Beside the loading drawer of a slide stainer, the last stretch of the wet tub is unused. It needs a cover, which also carries the drawer's slide.

Measure u forward from the tub's rear wall, v to the right from the slide's mounting face, w up from the step behind the tub.

- The tub is 364 mm from rear to front; the right wall is at v = 175. A moving arm passes over at w = 51.
- Slide: 27 mm tall, centred on w = −29, with M3 screws at u = 187, 257 and 322, put in from the drawer's side.
- A drawer sensor takes two M3 screws at u = 22, w = −33 and −25.
- M4 screws through the tub's walls are at v = 30 and 150: w = 10 in front, −16 at the rear.
- Load: drawer, trough and rack, 15 N, up to 215 mm ahead of the front slide screw, and a resting hand, 40 N, up to 400 mm ahead of it.
- It gets splashed with solvent and water. 400 a year.

One folded sheet can be both lid and slide bracket. The open drawer and the hand put 15 × 0.215 + 40 × 0.4 = 19 N·m into the slide's screws, in the plane of the flange behind them, where a sheet is stiff. I choose 2 mm stainless 304 for the splashes.

The top lies at w = 23, which leaves room for a flange behind the front screws and stays 28 mm below the arm. The flange on the drawer's side is 70 mm deep, so it backs the slide's full height and goes on below it. The front flange is 22 mm and the rear one 48 mm; both take the screws that come through the tub. The edge at the right wall stays flat and stops 0.5 mm short, so the deck drops in without scraping there. From front to rear it needs play too: at 364 mm over the flanges it would be just as long as the tub, and could jam. So the front and rear flanges each stand 0.5 mm in, which makes it 363 mm overall; the screws then draw the flanges and the tub's walls together.

Slide and tub screws go into clinch nuts, since the space under the deck can't be reached once it is in. The sensor has plain holes and is nutted on beforehand. Gaps at the ends of the flanges keep the corners open for folding.

The part in OpenSCAD (millimetres):

```openscad
// Deck. x runs forward, y to the right and z up; u, v and w start at x = 171, y = 780, z = 192.

$fn = 96;

CHASSIS_T = 2;
RIGHT_IN = 955;
PITCH = 56;
STATIONS = 13;
LOAD_Y = 70 + PITCH * (STATIONS - 1);
STEP_Z = 192;
DECK_Z = 215;
TUB_REAR = 171;
TUB_FRONT = 535;
SENSOR_HOLES = [-4, 4];
DRAWER_HALF = 38;
SLIDE_X = 398;
SLIDE_Z = 163;
SLIDE_LONG = 400;
SLIDE_FIXED = [-40, 30, 95];
SLIDE_WEB = 1.5;
CLEARANCE = 3.4;  // M3
CLINCH_M3 = 4.2;
CLINCH_M4 = 5.4;

LEFT_Y = LOAD_Y + DRAWER_HALF;
RIGHT_Y = RIGHT_IN - 0.5;
REAR_X = TUB_REAR + 0.5;  // play, so that the deck drops into the tub
FRONT_X = TUB_FRONT - 0.5;
GAP = 2.5 * CHASSIS_T;  // from an outer corner line to the flat sheet

// A square flange that hangs from the outer corner line: it runs along x, with the sheet on its +y side.
module flange(long, high, t = CHASSIS_T) {
    rotate([90, 0, 90])
        linear_extrude(long)
            polygon([
                [t, -high],
                [0, -high],
                for (a = [180:-5:90]) 2 * t * [1 + cos(a), sin(a) - 1],
                [3 * t, 0],
                [3 * t, -t],
                for (a = [90:5:180]) t * [2 + cos(a), sin(a) - 2]
            ]);
}

module sheet() {
    translate([REAR_X + GAP, LEFT_Y + GAP, DECK_Z - CHASSIS_T])
        cube([FRONT_X - REAR_X - 2 * GAP, RIGHT_Y - LEFT_Y - GAP, CHASSIS_T]);

    // left
    translate([REAR_X + GAP, LEFT_Y, DECK_Z])
        flange(FRONT_X - REAR_X - 2 * GAP, 70);

    // front
    translate([FRONT_X, LEFT_Y + GAP, DECK_Z])
        rotate([0, 0, 90])
            flange(RIGHT_Y - LEFT_Y - GAP, 22);

    // rear
    translate([REAR_X, RIGHT_Y, DECK_Z])
        rotate([0, 0, -90])
            flange(RIGHT_Y - LEFT_Y - GAP, 48);
}

module screw_holes() {
    for (y = [810, 930]) {
        // deck front
        translate([TUB_FRONT + 2, y, DECK_Z - 13])
            rotate([0, -90, 0])
                cylinder(h = 6, d = CLINCH_M4);

        // deck rear
        translate([TUB_REAR - 2, y, STEP_Z - 16])
            rotate([0, 90, 0])
                cylinder(h = 6, d = CLINCH_M4);
    }

    // load slide
    for (x = SLIDE_FIXED)
        translate([SLIDE_X + x, LEFT_Y - SLIDE_WEB, SLIDE_Z])
            rotate([-90, 0, 0])
                cylinder(h = 6, d = CLINCH_M3);

    // load sensor
    for (z = SENSOR_HOLES)
        translate([SLIDE_X - SLIDE_LONG / 2 - 5, LEFT_Y - 8, SLIDE_Z + z])
            rotate([-90, 0, 0])
                cylinder(h = 14, d = CLEARANCE);
}

difference() {
    sheet();
    screw_holes();
}
```
